- Clamps a gear and two ball bearings on the hollow shaft that swings a robot's arm, and sets the bearings' preload.
- Datum: the seat, which is the floor of a recess in the gear, 11 mm across and 2.2 mm deep.
- Shaft: M8 × 0.5 thread, with one flat along it. It ends 2.5 mm above the seat.
- Another gear turns above the shaft's end, its teeth starting 3 mm above the seat and reaching out over the recess.
- Load: preload, and about 7 N from the arm's weight and a pull at its tip.
- It must be tightened from above, inside the recess. Greased, dry.
- 100 a year.

Height is the tight dimension. The shaft ends 2.5 mm above the seat and another gear's teeth pass at 3 mm, so the nut is 2.4 mm high and stays below both. That gives almost five turns of the 0.5 mm pitch, far more than 7 N and a light preload need.

No spanner fits round a nut sunk in a recess. The outside is therefore plain, 10.6 mm across, with 0.2 mm of play a side. A slot 1.6 mm wide and 0.7 mm deep runs across the top face, and a peg spanner grips it on both sides of the shaft. A light preload alone would not keep the nut from working loose as the arm swings to and fro, so it goes on with a removable thread lock, before the gears are greased and with the thread clean.

The load would allow almost any metal. 303 stainless turns and taps cleanly, and thread and seat are cut on the lathe before the slot is milled.

CAD program (FreeCAD, mm):

```python
"""Yaw nut."""

import FreeCAD as App
import Part
from FreeCAD import Vector

BREAK = 0.15
YAW_THREAD = (8, 0.5)
NUT_D = 10.6
NUT_H = 2.4
NUT_SLOT = (1.6, 0.7)

outer = NUT_D / 2
inner = YAW_THREAD[0] / 2

# The (radius, z) outline, its sharp edges chamfered
outline = [
    (outer - BREAK, 0),
    (outer, BREAK),
    (outer, NUT_H - BREAK),
    (outer - BREAK, NUT_H),
    (inner + BREAK, NUT_H),
    (inner, NUT_H - BREAK),
    (inner, BREAK),
    (inner + BREAK, 0),
]
points = [Vector(0, r, z) for r, z in outline]
profile = Part.Face(Part.makePolygon(points + points[:1]))
nut = profile.revolve(Vector(0, 0, 0), Vector(0, 0, 1), 360)

# for a peg spanner
slot = Part.makeBox(NUT_SLOT[0], 2 * NUT_D, NUT_SLOT[1],
                    Vector(-NUT_SLOT[0] / 2, -NUT_D, NUT_H - NUT_SLOT[1]))
nut = nut.cut(slot)

result = nut
Part.show(result)
```
